- The swivel pin of a floor robot's caster: it is fixed in the fork and turns in the chassis.
- Datum: the lower mouth of the chassis bore.
- Chassis bore: 4.2 mm across and 16 mm long, in plastic, with a flat 8.5 mm boss round its upper end.
- Fork below the mouth: a 3.92 mm through-bore in nylon, 7.2 mm long, with the wheel's space beneath it.
- A circuit board lies 19.5 mm above the mouth.
- When the robot is lifted, the stem must keep the caster from falling out.
- Worst load: 16 N sideways, 22.5 mm below the mouth, as the wheel strikes a sill.
- Greased; damp air from mopping.
- 100,000 are needed each year.

A plain headed pin does all of this, and at 100,000 a year heading it from wire wastes almost no steel, where turning would cut the shank down from 7 mm bar. C10C forms easily, and zinc plating guards it from damp.

The sill load bends the stem at the bore's mouth with 16 x 22.5 = 360 N mm. At 4 mm diameter that is 57 MPa, far below yield; at 2 mm it would be about 460 MPa and the stem would bend.

The shank is 23 mm long: 16 mm in the chassis, 0.2 mm of end play and 6.8 mm in the fork, so it stays inside the fork's bore. The head is 7 mm across and 1.6 mm high. It rests on the boss when the robot is lifted and leaves 1.7 mm under the board. A short taper at the tip leads the stem into the tight nylon.

The part in FreeCAD (millimetres):

```python
"""Caster stem. Z = 0 is the underside of the head; the lower mouth of the chassis bore lies at z = -16.2."""

import FreeCAD as App
import Part
from FreeCAD import Vector

STEM_D = 4


def turned(*corners):
    """Revolves a section of (radius, z) about Z."""
    points = [Vector(r, 0, z) for r, z in corners]
    face = Part.Face(Part.makePolygon(points + points[:1]))
    return face.revolve(Vector(0, 0, 0), Vector(0, 0, 1), 360)


STEM_LONG, STEM_HEAD, STEM_HEAD_HIGH = 23, 7, 1.6
STEM_PROFILE = [(0, -STEM_LONG), (STEM_D / 2 - 0.4, -STEM_LONG), (STEM_D / 2, -STEM_LONG + 0.7), (STEM_D / 2, 0), (STEM_HEAD / 2, 0), (STEM_HEAD / 2, STEM_HEAD_HIGH - 0.4), (STEM_HEAD / 2 - 0.4, STEM_HEAD_HIGH), (0, STEM_HEAD_HIGH)]

stem = turned(*STEM_PROFILE)

result = stem
Part.show(result)
```
